We need the winding for one pole of a two-phase stepper motor. The driver gives 6 A, and the pole needs about 140 ampere-turns.

Take the motor's axis and the middle of the stack as datum. With its insulation, the pole is 12.6 mm wide and 98 mm long. Room for wire runs from 26.8 to 37.2 mm off the axis. The next poles stand 45° to either side and carry the same winding. A needle lays the wire, and needs a free lane 3 mm wide between neighbours even when both are full. Rims at both ends hold turns up to 6.5 mm beyond the insulated pole.

Keep current density under 5.6 A/mm² and conductor under half of the room, or the needle can't lay it. The insulation limit is 130 °C. Eight go into a motor: 240,000 a year.

Twenty-three turns at 6 A give 138 ampere-turns. Enamelled copper wire of 1.18 mm has 1.09 mm² of section, so it carries 5.5 A/mm².

The needle winds the coil directly on its pole. Varnish then binds the turns and helps heat into the steel.

Neighbouring poles spread apart with distance from the axis, so the coil is a wedge. It is about 19 mm wide at the inner end and 27.6 mm at the outer, with its flanks 1.5 mm from the line midway between poles. Two neighbours thus leave the 3 mm lane. The wedge gives 55 mm² on each side of the pole, and 25 mm² of copper fills 0.46 of it.

At the ends the turns build up 6.5 mm, level with the rims, which makes the coil 111 mm long.

The model, in CadQuery:

```python
"""Coil. The wedge that the turns may fill, round a pole that points along x. It leaves the needle's lane free."""

import math
import cadquery as cq

STACK_L = 95
POLES, POLE_W = 8, 12
SHOE = 26.5
YOKE = 37.5
MOUTH = 3
LINER_T = 0.25
LINER_PLAY = 0.05
PLATE_T = 1.5
LINING, COIL_BUILD, EYE_R = LINER_T + LINER_PLAY, 6.5, 0.8


def slope(degrees):
    return math.tan(math.radians(degrees))


def rounded_rect(width, height, radius):
    return cq.Sketch().rect(width, height).vertices().fillet(radius).reset()


eye_l = STACK_L + 2 * PLATE_T
lane = MOUTH / math.cos(math.pi / POLES)

sections = [
    rounded_rect(
        2 * x * slope(180 / POLES) - lane, eye_l + 2 * COIL_BUILD, EYE_R + COIL_BUILD
    ).moved(cq.Location(cq.Vector(0, 0, x)))
    for x in (SHOE + LINING, YOKE - LINING)
]
eye = (
    cq.Workplane("YZ")
    .placeSketch(rounded_rect(POLE_W + 2 * LINING, eye_l, EYE_R))
    .extrude(YOKE)
)
coil = (
    cq.Workplane("YZ")
    .placeSketch(*sections)
    .loft(ruled=True)
    .cut(eye)
    .faces("|X")
    .edges()
    .fillet(EYE_R)
)

result = coil
```
